Between the back of a patient's hand and the flat plastic sole of a device strapped to it, something soft is needed that can be renewed when sweat has spoiled it. Measured from the device's datum (x to the little finger, y to the fingertips), the sole is a shield about 87 mm wide that runs from y −3 back to −76, inset 2.2 mm from the device's rim; Ø7 pivot flanges hang up to 1.4 mm below it at x/y −33/−6.8 and 27/−9.5, and a thumb link turns down past its edge at −31.8/−44.4, on a neck 3 mm wide that opens below into a ring 13.6 mm wide, centred about 5 mm further out. Four Ø4 screw heads at −34/−20, 41/−26, −25.3/−68.5 and 31/−54 must stay reachable with the pad in place; 50 a year, plus spares.

Self-adhesive foam, 2 mm thick, cushions the sole and lifts the skin clear of flanges that hang 1.4 mm down. The 0.6 mm between them is 30% of its thickness, so it must be a firm closed-cell foam, such as polyethylene, that the strap squeezes by less than that. It is cut flat by laser, so a spare needs no tool and sticks on by itself.

The outline stays 5 mm inside the device's rim, which is 2.8 mm inside the sole's edge, and starts 2.5 mm behind the sole's front. The foam's edge is therefore backed by plastic and less likely to peel.

Round cut-outs free what moves or must be reached:

- Ø12.5 round the two flanges, so that the pivots turn without rubbing on foam;
- Ø18 where the thumb link turns down, which keeps the foam about 6 mm from it;
- Ø9 at each screw, wide enough for a driver, so the device opens without peeling the pad.

Outer corners are rounded to 2 mm, since sharp foam corners lift first.

The part in CadQuery (millimetres):

```python
"""Skin pad, in the device's x and y, seen from above. z = 0 is the skin side and the adhesive is on top, at z = 2:
cut it with the adhesive side up, or mirror the outline."""

import cadquery as cq

TETHER_TAB = 7
TETHER_R = 2
TETHER_BEND = 60
RIM = [(-43, 1, 0), (-42, -25, 25), (-35.8, -40.5, 0), (-31.5, -75.5, 9), (-13, -75.3, 4), (-8, -78, 0),
       (24.5, -78, 0), (29.5, -66, 30), (50, -41, 36), (48.5, 7, 0)]
BASE_FRONT = -3
SEAT_D = 10.5
BOSSES = [(-34, -20), (41, -26), (-25.3, -68.5), (31, -54)]
PAD_T, PAD_INSET, PAD_NOTCH, PAD_CORNER, PAD_ACCESS = 2, 5, 18, 2, 9


def turn(axis, angle):
    return cq.Location((0, 0, 0), axis, angle)


def frame(at, yaw=0, pitch=0, roll=0):
    return cq.Location(at) * turn((0, 0, 1), yaw) * turn((1, 0, 0), pitch) * turn((0, 1, 0), roll)


def past_bend(start, radius, angle):
    """A sheet's underside beyond a downward bend that begins at y = start."""
    return cq.Location((0, start, -radius)) * turn((1, 0, 0), -angle) * cq.Location((0, 0, radius))


def place(location):
    return location.toTuple()[0][:2]


FINGER_SEATS = {"index": ((-33, -6.8, -0.9), 28.5, -6.5, -6.5), "middle": ((-11, -1.6, 2), 10.5, 10, 7),
                "ring": ((10.5, -3.4, 2), -1.5, 9, 5), "little": ((27, -9.5, -0.7), -23.5, 3.5, 3)}  # place, yaw, pitch, roll
FINGER_ROOTS = {name: frame(*seat) for name, seat in FINGER_SEATS.items()}
TETHER_ROOT = frame((-25.4, -38.4, -1.6), 133)
TETHER_FLAT = past_bend(TETHER_TAB, TETHER_R, TETHER_BEND)


def rounded(corners):
    """A polygon with a radius of its own at each corner."""
    wire = cq.Wire.makePolygon([cq.Vector(x, y, 0) for x, y, _ in corners], close=True)
    for x, y, radius in corners:
        if radius:
            at = cq.Vector(x, y, 0)
            corner = min(wire.Vertices(), key=lambda v: (v.Center() - at).Length)
            wire = wire.fillet2D(radius, [corner])
    return wire


def outline(inset=0):
    """The housing's rim."""
    rim = cq.Workplane("XY").add(rounded(RIM)).toPending()
    return rim.offset2D(-inset, "intersection") if inset else rim


front = BASE_FRONT - PAD_INSET / 2
blank = (
    outline(PAD_INSET)
    .extrude(PAD_T)
    .pushPoints([(0, front + 50)])
    .rect(200, 100)
    .cutBlind(PAD_T)
    .pushPoints([place(TETHER_ROOT * TETHER_FLAT)])
    .circle(PAD_NOTCH / 2)
    .cutBlind(PAD_T)
    .pushPoints([place(FINGER_ROOTS[name]) for name in ("index", "little")])
    .circle(SEAT_D / 2 + 1)
    .cutBlind(PAD_T)
    .pushPoints(BOSSES)  # leaves the cover's screws free
    .circle(PAD_ACCESS / 2)
    .cutBlind(PAD_T)
)

pad = (
    cq.Workplane("XY")
    .add(blank.faces("<Z").wires().vals())
    .toPending()
    .offset2D(-PAD_CORNER)
    .offset2D(PAD_CORNER)
    .extrude(PAD_T)
)

result = pad
```
